An aileron hangs on two hinge lugs, and this rib holds the outer one inside the drone's wing.

Datum: the aileron's hinge line, with distances measured forward from it; heights from the chord plane. The rib stands square to the hinge line.

- Lug: 3 thick and 8 high, centred at height 2.6. It reaches 38 forward and lies flat on the rib's inboard face.
- Rear spar: a 3 mm web across the wing, its front face 11.5 forward.
- Main spar: a 16 mm tube, 70 forward at height 3.
- A foam core fills the wing from 12 ahead of the main spar's centre to the nose, and runs past without a break.
- Skins: 1 thick. Between them the room is about 24 high at the main spar and 15 at the rear one.
- Load: 30 N at the hinge with the servo stalled.

Make 80 a year.

The load is small, so light weight and a good glue face count for more than strength. Laser-cut 3 mm plywood gives both, with varnish against damp.

The rib spans only from the rear spar to 12 ahead of the main spar's centre, about 71 in all. It needs no nose, as the foam supports the skins there. Its square rear end butts on the rear spar.

The lug overlaps it by 38 - 11.5 = 26.5, which gives 26.5 × 8 = 212 mm² of glue for 30 N. That stretch stays free of holes near the hinge.

The main spar passes through a 16.3 hole, with 3 to 4 of wood left above and below; the skins, glued to both edges, back those thin places. One 13 mm hole, 22 behind the spar, takes out weight where the web is otherwise idle.

The part in FreeCAD (millimetres):

```python
"""Second hinge rib."""

import math
import FreeCAD as App
import Part
from FreeCAD import Vector

PLY = 3
BOND = 0.15  # glue line inside a skin
PLAY = 0.3  # glue line round a tube in a laser-cut hole, on its diameter
ROOT_X, ROOT_LEAD, ROOT_TRAIL = 152, -202, 72
TIP_X, TIP_LEAD, TIP_TRAIL = 1440, 66, 212
THICK, CAMBER = 0.15, 0.02  # NACA 2515
SKIN = 1
EDGE = 0.9  # half the trailing edge's thickness
SPAR_Z = 3  # all tubes of the wing
SPAR_D = 16
SPAR_ROOT_Y = -64
SPAR_SWEEP = 7.6
RIB_HOLES = [(22, 13)]  # place behind the spar, diameter
RIB_NOSE = 12
AILERON_X = 1014
AILERON_L = 588
AILERON_CHORD = 40
AILERON_Z = 2.6
HORN_T = 2
REAR_SPAR_Y = -10
AILERON_HALF = (AILERON_L - HORN_T) / 2
LUG_U = (AILERON_HALF + HORN_T) / 2  # along the hinge line


def spread(first, last, count):
    return [first + (last - first) * k / count for k in range(count + 1)]


def halve(low, high, too_far):
    """Where too_far turns true between low and high."""
    for _ in range(30):
        low, high = (low, (low + high) / 2) if too_far((low + high) / 2) else ((low + high) / 2, high)
    return low


def curve(points):
    spline = Part.BSplineCurve()
    spline.interpolate(Points=points, Parameters=[float(k) for k in range(len(points))])
    return spline.toShape()


def foil(lead, trail, thick, camber=0, inset=0, edge=EDGE, land=0.15):
    """Upper and lower surface of a NACA four-digit section, from the nose back, as (y, z); an inset one ends where it is 2 x land thick."""
    chord = trail - lead

    def half(t):
        return 5 * thick * (0.2969 * t - 0.126 * t ** 2 - 0.3516 * t ** 4 + 0.2843 * t ** 6 - 0.1036 * t ** 8) + min(edge, thick / 3) * t ** 2

    def outer(t):
        return lead + chord * t ** 2, 4 * camber * chord * t ** 2 * (1 - t ** 2) + math.copysign(half(abs(t)), t)

    def point(t):
        (y, z), (y0, z0), (y1, z1) = outer(t), outer(t - 1e-5), outer(t + 1e-5)
        run = math.hypot(y1 - y0, z1 - z0)
        return (y + inset * (z1 - z0) / run, z - inset * (y1 - y0) / run) if t else (y + inset, 0)
    last = halve(0.6, math.sqrt(1 - inset / chord), lambda t: half(t) - inset < land) if inset else 1
    return [[point(side * last * k ** 1.3) for k in spread(0, 1, 16)] for side in (1, -1)]


def wing_edges(x):
    share = (x - ROOT_X) / (TIP_X - ROOT_X)
    return ROOT_LEAD + (TIP_LEAD - ROOT_LEAD) * share, ROOT_TRAIL + (TIP_TRAIL - ROOT_TRAIL) * share


def wing_foil(x, inset=0, land=0.15):
    lead, trail = wing_edges(x)
    return [[Vector(x, y, z) for y, z in run] for run in foil(lead, trail, THICK * (trail - lead), CAMBER, inset, land=land)]


RIB = App.Rotation(Vector(1, 1, 1), 120)  # a flat piece's x runs aft, its y up
HINGE_SWEEP = math.degrees(math.atan2(TIP_TRAIL - ROOT_TRAIL, TIP_X - ROOT_X))
HINGE = App.Placement(Vector(AILERON_X, wing_edges(AILERON_X)[1] - AILERON_CHORD / math.cos(math.radians(HINGE_SWEEP)), AILERON_Z),
                      App.Rotation(Vector(0, 0, 1), HINGE_SWEEP))
SPAR = App.Placement(Vector(ROOT_X, SPAR_ROOT_Y, SPAR_Z), App.Rotation(Vector(0, 0, 1), SPAR_SWEEP))


def hinge_rib(u):
    """Ribs along the aileron stand square to its hinge line."""
    return HINGE * App.Placement(Vector(u, 0, -AILERON_Z), RIB)


def crossing(place, a, b):
    """Where the line through a and b meets a flat piece's middle plane, in its own x and y."""
    a, b = place.inverse().multVec(a), place.inverse().multVec(b)
    p = a + (b - a) * (a.z / (a.z - b.z))
    return p.x, p.y


end = REAR_SPAR_Y - PLY / 2

place = hinge_rib(LUG_U + PLY)
x = place.Base.x
face_place = place * App.Placement(Vector(0, 0, PLY / 2), App.Rotation())
sides = [[crossing(face_place, a, b) for a, b in zip(*runs)]
         for runs in zip(wing_foil(x - 40, SKIN + BOND, 1.5), wing_foil(x + 40, SKIN + BOND, 1.5))]
spar_y = crossing(place, SPAR.Base, SPAR.multVec(Vector(100, 0, 0)))[0]

outline = [Vector(y, z, -PLY / 2) for y, z in sides[0][::-1] + sides[1][1:]]
profile = Part.Wire([curve(outline), Part.makeLine(outline[-1], outline[0])])
web = Part.Face(profile).extrude(Vector(0, 0, PLY))

front = spar_y - RIB_NOSE
web = web.common(Part.makeBox(end - front, 60, 2 * PLY, Vector(front, -30, -PLY)))
for behind, d in [(0, SPAR_D + PLAY), *RIB_HOLES]:
    web = web.cut(Part.makeCylinder(d / 2, 2 * PLY, Vector(spar_y + behind, SPAR_Z, -PLY)))

result = web
Part.show(result)
```
